A thin tube for wires runs through each wrist joint of a robot and has to turn exactly with the joint's output, since a sensor at its far end reads the angle from it. This part fastens the tube to the output flange. The flange offers a recess of Ø33 with four M2 threads on Ø28, and its floor lies 2 mm behind the tube's front end. The tube ends in a Ø9.98 seat 5.5 mm long, with a Ø12 shoulder behind. From 3 mm behind the tube's front end on, a hollow shaft with a 13 mm bore spins round it at up to 4,000 rpm and must not be touched. The only load is the twist of a thin harness. 4,500 a year.

The load is slight, but the angle must not slip, so the tube is bonded in and the hub is screwed down. Both are aluminium, here 6061, turned and drilled.

The plate is Ø32.92 and 2 mm thick, a close fit in the recess, which centres it. Four 2.4 mm holes take the M2 screws.

A bond only 2 mm long would hold the tube poorly. A collar therefore runs on to 5.5 mm, up to the tube's shoulder, and gives π × 10 × 5.5 = 173 mm² of glue instead of 63. It reaches into the spinning shaft, so it is no thicker than the tube's own Ø12 and keeps 0.5 mm of air all round. Its wall is just under 1 mm. The bore is 10.05 mm, which leaves a thin, even gap for the glue, and its edges are chamfered to lead the tube in.

CAD program (build123d, mm):

```python
"""Tube hub small."""

import math
from dataclasses import dataclass
from types import SimpleNamespace as Sizes
from build123d import *

CLEAR = {2: 2.4, 2.5: 2.9, 3: 3.4, 4: 4.5, 5: 5.5, 6: 6.6, 10: 11}
PILOT_PLAY = 0.08
GLUE_PLAY = 0.1
EDGE = 0.4
SMALL = Sizes(
    name="small", bearing=(17, 26, 5), bearing_name="6803", seal=(16, 24, 4), front_seal=(16, 22, 3), cam_seat=15, shaft_bore=13, shoulder=19.6, web=1.5, plate=5, screw=3,
    tube=12, tube_bore=8, tube_bearing=(10, 19, 5), tube_bearing_name="6800", tube_hub=33, tube_hub_t=2, tube_screw=2, tube_screw_r=14, tube_screw_length=5,
    small_screw=2, hub=33, hub_t=1.8, hub_pilot=27, flats=24.5, brake_r=10.8, brake_screw_length=8, star_t=1.5, star_root=18, star_tip=24.8, tooth=5, washer_t=0.5, spring_t=1.2, clamp_t=3,
    pin=3, pin_r=23.5, solenoid=12, solenoid_hex=14, ring_t=3, stud=4.75, reader_r=12.5, spacer_r=28.5, bridge_t=4.5, disc=65, spacer=12, grommet=6.5,
    pillar=7, pillar_length=16, pillar_spigot=5, pillar_r=29, pillar_angle=44, pillar_screw=2.5, pillar_screw_length=25,
    notches=[(0, 32, 12), (100, 33, 12), (245, 31, 9), (60, 30, 8), (180, 30, 8), (300, 30, 8)],
    wall=2, rib=3, corner=1.5)
SMALL.sockets = {"J1": (13, -6, 0), "J2": (20, 180, 0), "J3": (18.5, 30, -24), "J4": (17, 147, -33), "J5": (13, 245, 245), "J6": (19, 83, 100), "J7": (19, 117, 100), "J8": (22, 212, 282)}
DOWN = (Align.CENTER, Align.CENTER, Align.MAX)


def polar(r, degrees):
    return r * math.cos(math.radians(degrees)), r * math.sin(math.radians(degrees))


def circle_of(r, count, start=None):
    """Evenly spaced points; they straddle the x axis unless a start angle is given."""
    return [polar(r, (180 / count if start is None else start) + n * 360 / count) for n in range(count)]


def below(z):
    return Plane((0, 0, z), (1, 0, 0), (0, 0, -1))


def outline(*corners):
    """A half section as (radius, z) points, from corners (diameter, z) or (diameter, z, chamfer)."""
    points, spots = [], [Vector(c[0] / 2, c[1]) for c in corners]
    for n, (corner, here) in enumerate(zip(corners, spots)):
        beside = (spots[n - 1], spots[(n + 1) % len(spots)])
        points += [here + (p - here).normalized() * corner[2] for p in beside] if len(corner) > 2 else [here]
    return [(p.X, p.Y) for p in points]


def revolved(points, mode=Mode.ADD, coves=None):
    """Revolves a half section about z. coves: {index of a point: radius of the arc that ends there}."""
    with BuildSketch(Plane.XZ) as half:
        with BuildLine():
            for n, point in enumerate(points):
                if coves and n in coves:
                    RadiusArc(points[n - 1], point, coves[n])
                else:
                    Line(points[n - 1], point)
        make_face()
    revolve(half.sketch, Axis.Z, mode=mode)


@dataclass
class Holes:
    """Like holes that start on a plane and run against its normal."""

    plane: Plane
    spots: list
    d: float
    depth: float
    pitch: float = 0  # tapped
    blind: bool = False
    reamed: bool = False
    counterbore: tuple = ()  # diameter, depth
    countersink: float = 0

    @property
    def drilled(self):
        return self.depth + (1.7 * self.pitch + self.reamed if self.blind else 0)


def drill(*sets):
    for h in sets:
        with Locations(*[h.plane.location * Pos(x, y) for x, y in h.spots]):
            Cylinder(h.d / 2, h.depth, align=DOWN, mode=Mode.SUBTRACT)
            if h.drilled > h.depth:
                Cylinder((h.d - (h.pitch or 0.2)) / 2, h.drilled, align=DOWN, mode=Mode.SUBTRACT)
            if h.counterbore:
                Cylinder(h.counterbore[0] / 2, h.counterbore[1], align=DOWN, mode=Mode.SUBTRACT)
            if h.countersink:
                Cone(0, h.countersink / 2, h.countersink / 2, align=DOWN, mode=Mode.SUBTRACT)


def tube_hub_length(k):
    return k.tube_hub_t + 3.5


def tube_hub_outline(k):
    bore, d, end = k.tube_bearing[0] + GLUE_PLAY / 2, k.tube_hub - PILOT_PLAY, tube_hub_length(k)
    return outline((bore, 0, EDGE), (d, 0, 0.2), (d, k.tube_hub_t, EDGE), (k.tube, k.tube_hub_t), (k.tube, end, 0.2), (bore, end, 0.3))


def tube_hub_holes(k):
    return [Holes(below(0), circle_of(k.tube_screw_r, 4), CLEAR[k.tube_screw], k.tube_hub_t)]


k = SMALL

with BuildPart() as part:
    revolved(tube_hub_outline(k))
    drill(*tube_hub_holes(k))

result = part.part
```
